Two upright posts at the back of a rover carry its cameras. Design the member that ties their heads together.

The posts' axes are 300 mm apart. Each head has a bracket with a square pocket that faces the other post: 25.7 mm wide and high, open from 16.5 to 62 mm off the post's axis. M5 bolts pass through each bracket from front to back, at 32 and 50 mm off that axis.

One post also carries a boom with about 0.6 kg of cameras and brackets, centred 180 mm ahead. On a 5 g jolt this twists the post's head with roughly 5 N m, which your part shares with the other post. Some cables will be tied along it. It lives outdoors, and we build one rover a year.

The jolt arrives as a twist along the bar, so a closed tube suits it. A 25.4 mm square tube with a 1.6 mm wall slides into the 25.7 mm pockets, and its flat sides stop it from turning in them. At 5 N m the shear is only 5,000 / (2 × 566 × 1.6) = 3 MPa. It weighs about 110 g.

The material is 6061-T6, sawn to 266.4 mm, drilled and anodised. Each end stops 0.3 mm short of its pocket's floor. The bolts therefore set the posts' distance, and a saw cut slightly long doesn't force them apart. Each end still sits 45 mm deep.

Four 5.5 mm holes go straight through from front to back, 100 and 118 mm either side of the middle. Two bolts an end, 18 mm apart, keep the corner square when the posts try to sway sideways.

CAD program (OpenSCAD, mm):

```openscad
// Crossbar.

$fn = 96;
eps = 0.01;

clear_5 = 5.5;  // ISO 273
play = 0.3;     // on the diameter, where a print slides over another piece

tube_side = 25.4;
tube_wall = 1.6;
tube_corner = 0.5;

post_x = 150;
sleeve_side = 33;
crossbar_bolts = [32, 50];

half_span = post_x - sleeve_side / 2 - play;

module tube_profile() {
    difference() {
        offset(r = tube_corner)
            offset(delta = -tube_corner)
                square(tube_side, center = true);
        square(tube_side - 2 * tube_wall, center = true);
    }
}

module through_tube(d) {
    rotate([90, 0, 0])
        cylinder(d = d, h = tube_side + 2 * eps, center = true);
}

difference() {
    rotate([90, 0, 90])
        linear_extrude(height = 2 * half_span, center = true)
            tube_profile();

    for (side = [1, -1], x = crossbar_bolts)
        translate([side * (post_x - x), 0, 0])
            through_tube(clear_5);
}
```
